Piston for a double-acting ram that lifts an outboard. The bore is 32 mm. Between the floor of the bore and the nose of the cap there is 168.4 mm, and we want at least 150 mm of stroke with the piston as the stop at both ends. The floor is a ring from 24 to 32 mm; the nose is a ring from 18 to 27 mm.

The rod ends in a 16.5 mm shoulder. Below it come a neck of 10.4 mm diameter, 2.2 mm long, with a 10 × 1.5 O-ring, and then an M12 × 1.25 stud. The stud ends 15 mm below the shoulder.

Oil pushes up with 12 MPa and down with 8.4 MPa; trapped oil can reach 16 MPa. The piston goes on the rod after the cap, and only its lower face can be reached. 1,500 a year.

Height sets the stroke: 16 mm leaves 152.4 mm, and it covers the 15 mm stud.

I turn it from 6061-T6 bar, with thread and seal seats in one chucking so that they run true, and hard anodise it. The outside is 31.9 mm. One 27 × 3 O-ring seals both ways. Its groove, 27.1 mm in diameter and 4 mm wide, squeezes the cord by about 18%.

The M12 × 1.25 thread runs through. Its mouth opens to 12.8 mm for the neck's O-ring, with a lead-in starting at 13.5 mm so that the edge can't shave it. The rod's shoulder bears on the ring outside that. Even with trapped oil at 16 MPa, 12.9 kN / 71 mm² is about 182 MPa, against a yield near 275.

Two 4 mm holes in the lower face take a pin spanner.

CAD program (FreeCAD, mm):

```python
"""Piston."""

from math import radians, tan
import FreeCAD as App
import Part
from FreeCAD import Vector

LEAD_ANGLE = 30
NECK_LEAD = 13.5
PISTON_D, PISTON_H, PISTON_GROOVE = 31.9, 16, (27.1, 4)  # groove: diameter, width
STUD_D = 12
NECK_L = 2.2
NECK_BORE = 12.8
PISTON_SPANNER_R = 10
SPANNER_D = 4
SPANNER_DEPTH = 3


def groove(d, size, z):
    """An O-ring groove (bottom diameter, width) about z, in a face of diameter d, going down."""
    return [(d, z + size[1] / 2), (size[0], z + size[1] / 2), (size[0], z - size[1] / 2), (d, z - size[1] / 2)]


PISTON = [(PISTON_D - 1, 0), (PISTON_D, -0.5), *groove(PISTON_D, PISTON_GROOVE, -PISTON_H / 2), (PISTON_D, 0.5 - PISTON_H), (PISTON_D - 1, -PISTON_H)]

# the stepped bore, from the bottom up to the lead-in cone
lead_end = -(NECK_LEAD - NECK_BORE) / 2 / tan(radians(LEAD_ANGLE))
BORE = [(STUD_D, -PISTON_H), (STUD_D, -NECK_L), (NECK_BORE, -NECK_L), (NECK_BORE, lead_end), (NECK_LEAD, 0)]

# a spanner hole with its drill point, going up from the bottom face
spanner_hole = Part.makeCylinder(SPANNER_D / 2, SPANNER_DEPTH, Vector(PISTON_SPANNER_R, 0, -PISTON_H)).fuse(
    Part.makeCone(SPANNER_D / 2, 0, 0.3 * SPANNER_D, Vector(PISTON_SPANNER_R, 0, SPANNER_DEPTH - PISTON_H))
)

points = [Vector(d / 2, 0, z) for d, z in PISTON + BORE]
profile = Part.Face(Part.makePolygon(points + points[:1]))

result = (
    profile.revolve(Vector(0, 0, 0), Vector(0, 0, 1), 360)
    .cut(spanner_hole)
    .cut(spanner_hole.mirror(Vector(0, 0, 0), Vector(1, 0, 0)))
)
Part.show(result)
```
